A 160 kg VTOL drone stands on four of these legs, each leaning 25 degrees from upright, and we need 120 a year. From the ankle at its lower end, the leg runs 500 mm to the floor of a socket with a 24 mm bore, 74 mm deep, where an M4 cross screw holds it 22 mm from its top; a foot or rubber ferrule for 24 mm tube goes on the other end. A touchdown brings up to 1,500 N upward and 480 N fore or aft at the foot, the leg should be quick to replace in the field, and mass matters.

Bending decides this part. Across the leg, the upward load gives 1,500 × sin 25° = 634 N; with 480 N fore or aft the total is 795 N. Over the 426 mm to the socket's mouth that makes 339 N m.

Drawn 7075-T6 tube of 23.8 x 3 mm slides into the 24 mm socket and has a section modulus of 910 mm³, so the bending stress is 372 MPa against 503 MPa yield. A harder drop bends the leg, which then comes out after one screw.

The moment fades toward the foot, so the lowest 200 mm are drilled out to 21 mm. At the end of that bore the section is 524 mm³ and the bending stress 304 MPa, still below the socket's. This takes about 55 g off each leg.

Otherwise the tube is only sawn to 500 mm and drilled 4.5 mm through both walls for the screw, well inside the socket and away from the peak stress.

The model, in CadQuery:

```python
"""Leg."""

import cadquery as cq

CLEAR = {3: 3.4, 4: 4.5, 5: 5.5, 6: 6.6, 8: 9}
LEG_D = 23.812
LEG_WALL = 3
LEG_LENGTH = 500
LEG_BORE = (21, 200)  # diameter and depth; it thins the leg's lower end, where the bending is small
LEG_PIN = 22


def drill(d, depth):
    """A hole that ends in the drill's point."""
    return (
        cq.Workplane("XZ")
        .polyline([(0, 0), (d / 2, 0), (d / 2, depth), (0, depth + 0.3 * d)])
        .close()
        .revolve(360, (0, 0, 0), (0, 1, 0))
    )


def tube(d, wall, length):
    """Stock tube along Z from 0."""
    return cq.Workplane("XY").circle(d / 2).circle(d / 2 - wall).extrude(length)


pin_hole = (
    cq.Workplane("YZ", origin=(0, 0, LEG_LENGTH - LEG_PIN))
    .circle(CLEAR[4] / 2)
    .extrude(LEG_D, both=True)
)

result = tube(LEG_D, LEG_WALL, LEG_LENGTH).cut(pin_hole).cut(drill(*LEG_BORE))
```
